An indoor service robot of 38 kg runs on two driven wheels. This part joins the tyre to the axle. Distances are from the axle's shoulder, outward positive.

- Tyre: stretch-on polyurethane, 160 mm outside, 40 mm wide, for a 126 mm rim; it lies from −24 to +16 mm.
- Axle: 12 mm, with a 16 mm shoulder, ending at +15.5 mm. A 4 × 4 × 12 mm key stands up to 7.5 mm from the axis, from +1.5 to +13.5 mm. An M5 end screw with a 22 mm washer holds the wheel on.
- A fixed bearing housing reaches into the wheel: up to 54 mm radius as far as −6 mm, and up to 32 mm radius as far as −1.8 mm.
- Loads: 373 N radial and 60 N sideways at the tread; 6 Nm peak torque.
- 80 a year.

The housing sits inside the wheel, so the hub must be a dish. I turn it from 6061 bar; at 80 a year a casting pattern would not pay.

The dish is 114 mm in bore and 24 mm deep. That clears the housing by 3 mm at its corners and leaves a 6 mm rim under the tyre. The rim is knurled so that the tyre cannot creep.

The web is 16 mm thick. It ends 0.5 mm beyond the axle, so the end washer clamps the hub and not the axle. The keyway reaches 7.8 mm from the axis, 0.3 mm above the key. At 6 Nm the key pushes with 6,000 / 6 = 1,000 N on about 1.5 × 8 mm, or 83 MPa, which 6061-T6 bears.

Six 24 mm holes on a 38 mm radius take about 117 g out of the web and leave 14 mm between neighbours. A 0.5 mm chamfer leads the bore onto the axle.

The model, in OpenSCAD:

```openscad
// Wheel hub. Dished, so that the outer bearing lies nearly under the tread; the rim is knurled for the tyre, but the knurl isn't drawn.
//
// Z points outward along the axle from the rim's inner face; the axle's shoulder is at z = 24.

$fn = 180;
eps = 0.01;

// The spot at that angle from -Y toward +X.
function polar(radius, angle) = [radius * sin(angle), -radius * cos(angle)];

LEAD_IN = 0.5;
WHEEL_W = 40;
RIM_D = 126;
DISH_D = 114;
WEB_T = 16;
WEB_HOLES = [24, [for (k = [0:5]) polar(38, 60 * k + 30)]];
AXLE_D = 12;
KEY_W = 4;
KEYWAY_TO = 7.8;

rim = RIM_D / 2;
web = WHEEL_W - WEB_T;
c = LEAD_IN;

// A solid of revolution about Z from (radius, z) points.
module lathe_body(points) {
    rotate_extrude()
        polygon(points);
}

difference() {
    lathe_body([
        [DISH_D / 2, 0], [rim - c, 0], [rim, c], [rim, WHEEL_W], [AXLE_D / 2, WHEEL_W],
        [AXLE_D / 2, web + c], [AXLE_D / 2 + c, web], [DISH_D / 2, web]
    ]);

    for (spot = WEB_HOLES[1])
        translate([spot.x, spot.y, web - eps])
            cylinder(d = WEB_HOLES[0], h = WEB_T + 2 * eps);

    translate([-KEY_W / 2, 0, web - eps])
        cube([KEY_W, KEYWAY_TO, WEB_T + 2 * eps]);
}
```
